The upper slice of bread crowns a toy robot and bears its face. A child presses it over a layer of building blocks and must be able to pull it off again, yet it shouldn't drop off when the robot, about 480 g, is lifted by it.

Take the middle of the layer's underside as zero, with the front toward -y. The layer is 99.9 mm square and 20 high, with sharp lower edges and a row of 8 mm holes in its sides. Under it stands a box 70 mm square, whose round side housings come up to z = -3 and reach out to x = 51. The blocks' upper holes should stay usable in the middle.

The front carries two round eye stickers of 19 mm, 30 mm to each side at z = 10.6, and needs a smile between and below them. No tools, indoor play, 60,000 a year.

Lifting the robot takes 4.7 N, so a light snap is enough, and it can be part of the moulding. Four ribs, one on each side, press on the blocks and end in barbs that reach about 0.4 mm under the layer. Their 45° ramps let go at an estimated 20 N, still to be tested. Such small barbs strip off the mould's core, so they need no slides. ABS takes that strain.

The skirt reaches 2 mm below the layer, just enough for the barbs, and stays 1 mm above the round housings. Eight more ribs centre the bread outline on a 100.2 mm square, with a lead-in below. The rim, 2.5 mm thick, rests on the outer blocks and leaves the middle open.

The front is a plain wall, wide enough for both stickers. The smile is a groove 10.5 mm wide and about 0.35 deep, formed by the mould's only slide, so it can't peel off.

The model, in build123d:

```python
"""Top crust. Here z = 0 is the skirt's lower edge, 2 mm below the underside of the layer of blocks."""

from build123d import *

PITCH = 20
LAND = 2.8
DRAFT = 0.6
CORNER_R = 0.8
BASE = 100
BASE_TOP = 40
CRUST_OUTLINE = [(56.3, -55, 5), (53.5, -28, 110), (56.3, 7, 70), (54.3, 21, 1), (57.7, 33, 30), (55.3, 49, 13), (43, 57, 30), (24, 59.5, 50), (0, 54, 1)]
CRUST_OPENING = [(0, -42, 150), (43, -45.3, 7), (44.2, -27, 120), (47.6, 3, 80), (45.1, 20.5, 2), (48, 32, 25), (45.6, 45.3, 10), (27, 50.6, 45), (0, 45.1, 2)]
FACE_Y = CRUST_OUTLINE[0][1]
CRUST_WALL, CRUST_PLAY = 1.6, 0.3
CATCH, CATCH_Y, CATCH_W = 0.4, -13, 1.2  # a rib with a barb on each of the top crust's four walls; it strips off the core at 0.6% of strain
TOP_CRUST_Z, TOP_RIM = 68, 2.5
SMILE_W, SMILE_Z, SMILE_SAG, SMILE_LINE, SMILE_DEPTH = 9.5, 72.5, 0.7, 1, 0.4
GEARBOX_H = 30
CUBES_Z = BASE_TOP + GEARBOX_H
CUBE = 19.9
CUBE_LAYER = BASE - PITCH + CUBE
ADD, CUT = Mode.ADD, Mode.SUBTRACT


def about(middle, size):
    return middle - size / 2, middle + size / 2


def drafted(outline, z0, z1, draft):
    solids = [Solid.extrude(face.moved(Pos(0, 0, z0)), (0, 0, z1 - z0)) for face in outline.faces()]
    foot = Plane((0, 0, z0), z_dir=(0, 0, z1 - z0))
    return [solid.draft([f for f in solid.faces() if abs(f.normal_at().Z) < 0.5], foot, draft) for solid in solids] if draft else solids


def sharp_edges(shape, inside=True):
    """The edges where two faces meet in an inside corner, or else in an outside one."""
    normals, found = {}, ShapeList()
    for face in shape.faces():
        for edge in face.edges():
            normal = face.normal_at(edge @ 0.5)
            if edge in normals and normal.cross(normals[edge]).dot(edge % 0.5) * (-1 if inside else 1) > 0.3:
                found.append(edge)
            normals[edge] = normal
    return found


class Drafted(BasePartObject):
    """A plan outline extruded from z0 up or down to z1, narrowing by the draft."""

    def __init__(self, outline, z0, z1, mode=ADD, draft=DRAFT):
        super().__init__(Part(drafted(outline, z0, z1, draft)), mode=mode)


class Pocket(BasePartObject):
    """A drafted hollow from its mouth z0 to its floor z1, with its inside corners rounded."""

    def __init__(self, outline, z0, z1, radius=CORNER_R):
        cores = drafted(outline, z0, z1, DRAFT)
        cores = [core.fillet(radius, [edge for edge in sharp_edges(core, inside=False) if abs(edge.center().Z - z0) > 0.1]) for core in cores]
        super().__init__(Part(cores), mode=CUT)


class Block(Drafted):
    """A drafted block that has its size at z0."""

    def __init__(self, xs, ys, z0, z1, mode=ADD, radius=0, draft=DRAFT):
        super().__init__(plan_of(xs, ys, radius), z0, z1, mode, draft)


class Patch(BaseSketchObject):
    """What a rib or wall takes out of the plan of a hollow."""

    def __init__(self, xs, ys, mode=CUT):
        super().__init__(plan_of(xs, ys), mode=mode)


def rounded(corners):
    """A polygon through corners (x, y, radius)."""
    face = Face(Wire.make_polygon([c[:2] for c in corners]))
    for x, y, radius in corners:
        if radius:
            face = face.fillet_2d(radius, [face.vertices().sort_by_distance((x, y, 0))[0]])
    return face


def plan_of(xs, ys, radius=0):
    return rounded([(x, y, radius) for x, y in zip((*xs, *xs[::-1]), (ys[0], ys[0], ys[1], ys[1]))])


def symmetric(half):
    return rounded(half + [(-x, y, r) for x, y, r in half[::-1] if x])


def crust_inside(wall=CRUST_WALL):
    return Face(symmetric(CRUST_OUTLINE).outer_wire().offset_2d(-wall))


def crust(skirt, rim, fits, catches=()):
    """A bread-shaped frame on z = 0: a skirt, a rim round the opening, ribs that centre it on a square of that size, and a full-length rib at each catch."""
    square = about(0, fits + CRUST_PLAY)
    with BuildSketch() as room:
        add(crust_inside())
        for catch in catches:
            with Locations(catch):
                Patch((fits / 2 - 1, 62), about(0, CATCH_W))
    with BuildSketch() as between_ribs:
        add(crust_inside(CRUST_WALL - 0.05))
        with PolarLocations(0, 4):
            for along in (-31, 31):
                Patch((fits / 2 - 1, 62), about(along, 1))
    with BuildPart() as ribs:  # their rounded roots run into the wall and the rim
        Drafted(crust_inside(CRUST_WALL - 0.5), skirt - 9, skirt + 0.5)
        Pocket(between_ribs.sketch, 0, skirt + 0.05)
        Block(square, square, skirt + 0.5, skirt - LAND, CUT, draft=0)
        Block(square, square, skirt - LAND, 0, CUT, draft=-8)  # leads the square in
    with BuildPart() as frame:
        Drafted(symmetric(CRUST_OUTLINE), 0, skirt + rim)
        fillet(frame.edges().group_by(Axis.Z)[-1], 1.8)
        Pocket(room.sketch, 0, skirt)
        add(ribs.part)
        Drafted(symmetric(CRUST_OPENING), skirt + rim, skirt - 1, CUT, draft=0)
        fillet(frame.faces().sort_by(Axis.Z)[-1].inner_wires()[0].edges(), 1.2)
    return frame.part


TOP_SKIRT = CUBES_Z + PITCH - TOP_CRUST_Z

z, face, under = SMILE_Z - TOP_CRUST_Z, CUBE_LAYER / 2 - 0.04, CUBES_Z - TOP_CRUST_Z
catches = [Location((0, y, 0), turn) for y, turn in ((CATCH_Y, 0), (0, 90), (CATCH_Y, 180), (0, 270))]
with BuildPart() as barb:  # the rib presses on the cubes, and its barb snaps under them; the four 45 degree ramps let go at about 20 N
    with BuildSketch(Plane.XZ):
        Polygon((face - 3, TOP_SKIRT), (face - 3, 0), (face + 0.3, 0), (face - CATCH, under - CATCH - 0.2), (face - CATCH, under - CATCH), (face + 0.2, under + 0.2), (face, TOP_SKIRT), align=None)
    extrude(amount=CATCH_W + CORNER_R, both=True)
with BuildPart() as part:
    add(crust(TOP_SKIRT, TOP_RIM, CUBE_LAYER, catches))
    with Locations(*catches):
        add(barb.part, mode=CUT)
    with BuildSketch(Plane.XZ.offset(-FACE_Y)):
        with BuildLine(mode=Mode.PRIVATE):
            smile = ThreePointArc((-SMILE_W / 2, z), (0, z - SMILE_SAG), (SMILE_W / 2, z))
        SlotArc(smile, SMILE_LINE)
    extrude(amount=SMILE_DEPTH, both=True, mode=CUT)

result = part.part
```
